Box that shares a spray tank's liquid among four pumps, hung below a drone. Datum: the top of its lid, on the axis of the tank's outlet.
- The lid, 172 by 30 mm and 2.5 thick, closes it for good. It has a locating tongue of 167.8 by 25.8, 1.5 deep, and liquid comes in through a 9 mm bore at its centre.
- When the tank is seated, this part must hold the tank's valve ball up, its lowest point 22.3 mm above the datum, through that bore and without blocking it.
- Four suction hoses of 6 mm bore lead forward, at x = ±11.8 and ±75.8.
- Flow is 1.5 litres a minute to each pump, under slight suction at most. While the pumps rest, a full tank's liquid stands up to 0.4 m above the box's floor and presses outward with 0.04 bar.
- Pesticides, vibration.
- 4,000 a year.

With almost no pressure inside, chemistry and tight joints matter more than strength. Polypropylene resists the liquids and can be welded to a lid of the same kind, so there is no gasket to swell.

The body is an open tray, 13.5 mm high with 2 mm walls, whose opening leaves 0.1 mm round the lid's tongue. Four spigots stand on the front wall, 16 mm long, each with a barb 7.6 mm across for the hose. Their bores are 4.2 mm at the tip and 3.8 inside, so 1.5 litres a minute runs at about 2.2 m/s. One slide cores all four, because they are parallel and at one height.

A post rises from the floor through the lid's bore and lifts the ball. It is 3 mm thick at the top and 4.6 at the foot, which gives draft and still leaves most of the 9 mm bore open. Moulding it in one piece means no loose pin can drop into the liquid.

The part in CadQuery (millimetres):

```python
"""Manifold. Hangs below z = 0, the top of its lid; its post lifts the tank's ball."""

import math
import cadquery as cq


def tan(angle):
    return math.tan(math.radians(angle))


ARM_Z = 280  # arm axes over the floor
PLATE_T = 2.5
BEAM_H = 50
KEEL_Z = ARM_Z - BEAM_H / 2 - PLATE_T
SUMP_Z = 166
NECK_L = 14
POST_L = 92.5
PUMP_Z = KEEL_Z - POST_L - PLATE_T  # underside of the pump tray
PUMPS = [(x, -110) for x in (96, 32, -32, -96)]  # in the order of the arms that they feed
TRACK_R = 26
PUMP_WALL = 2.5
TUBE_D = 11.2
TUBE_R = TRACK_R - TUBE_D / 2 - 0.2
MANIFOLD_HALF = (86, 15)
MANIFOLD_H = 16
SPIGOT_L = 16
BUFFER = (15, 30)  # the manifold floats on four of these, and follows the tank's outlet by 3 each way
MANIFOLD_Z = PUMP_Z - BUFFER[1]
SPIGOT_BORE, SPIGOT_WALL_X, SPIGOT_Z = 4.2, 81.5, -9.6
VALVE_SEAT = 9
BALL_D = 14
BALL_LIFT = 4
VALVE_COLLAR = (30, 3)
GASKET_T = 2
SEAT_Z = -NECK_L - 0.8 * GASKET_T - VALVE_COLLAR[1]  # below the sump's floor


def outline(x, y, radius, inset=0):
    """A rectangle of half sizes x and y, moved in by inset, with rounded corners."""
    return cq.Sketch().rect(2 * (x - inset), 2 * (y - inset)).vertices().fillet(radius).reset()


def prism(x, y, start, end, radius, draft, inset=0):
    """A rounded rectangle drawn from one level to another, narrowing by its draft."""
    lean = abs(end - start) * tan(draft)
    first = outline(x, y, radius, inset)
    last = outline(x, y, radius - lean, inset + lean)
    return (
        cq.Workplane("XY", origin=(0, 0, start))
        .placeSketch(first, last.moved(cq.Location(cq.Vector(0, 0, end - start))))
        .loft(ruled=True)
    )


def turned(profile, x, z):
    """A profile of (radius, y) revolved about the line along y through x and z."""
    return cq.Workplane("XY", origin=(x, 0, z)).polyline(profile).close().revolve(360, (0, 0, 0), (0, 1, 0))


def inlet_xs():
    """Each pump draws through its inner port."""
    return [x - math.copysign(TUBE_R, x) for x, _ in PUMPS]


def ball_z():
    """The valve ball's centre while the manifold's post holds it off its seat."""
    return SUMP_Z + SEAT_Z - VALVE_SEAT / 2 + BALL_D / 2 * math.sqrt(2) + BALL_LIFT


ports, wall_y = [(x, SPIGOT_Z) for x in inlet_xs()], MANIFOLD_HALF[1]
tip = wall_y + SPIGOT_L

part = prism(*MANIFOLD_HALF, -PUMP_WALL, -MANIFOLD_H, 4, 1)
spigot_wall = (
    cq.Workplane("YZ")
    .polyline([(1 - wall_y, -PUMP_WALL), (-wall_y, -PUMP_WALL), (-wall_y - 0.2, SPIGOT_Z), (-wall_y, -MANIFOLD_H), (1 - wall_y, -MANIFOLD_H)])
    .close()
    .extrude(SPIGOT_WALL_X, both=True)
)
part = part.union(spigot_wall)
for x, z in ports:  # barbed for a hose of bore 6
    part = part.union(turned([(0, 1 - wall_y), (3.3, 1 - wall_y), (3.3, 5 - tip), (3.8, 5 - tip), (3, -tip), (0, -tip)], x, z))

part = part.cut(prism(*MANIFOLD_HALF, -PUMP_WALL, 2 - MANIFOLD_H, 2, 1, 2))
bore_end = 4 - wall_y
bore_r = SPIGOT_BORE / 2 - (tip + bore_end) * tan(0.6)
for x, z in ports:
    part = part.cut(turned([(0, -tip), (SPIGOT_BORE / 2, -tip), (bore_r, bore_end), (0, bore_end)], x, z))

post_foot = 1 - MANIFOLD_H
post_h = ball_z() - BALL_D / 2 - MANIFOLD_Z - post_foot
post = (
    cq.Workplane("XY", origin=(0, 0, post_foot))
    .circle(3 / 2 + post_h * tan(1.2))
    .extrude(post_h, taper=1.2)
)

result = part.union(post)
```
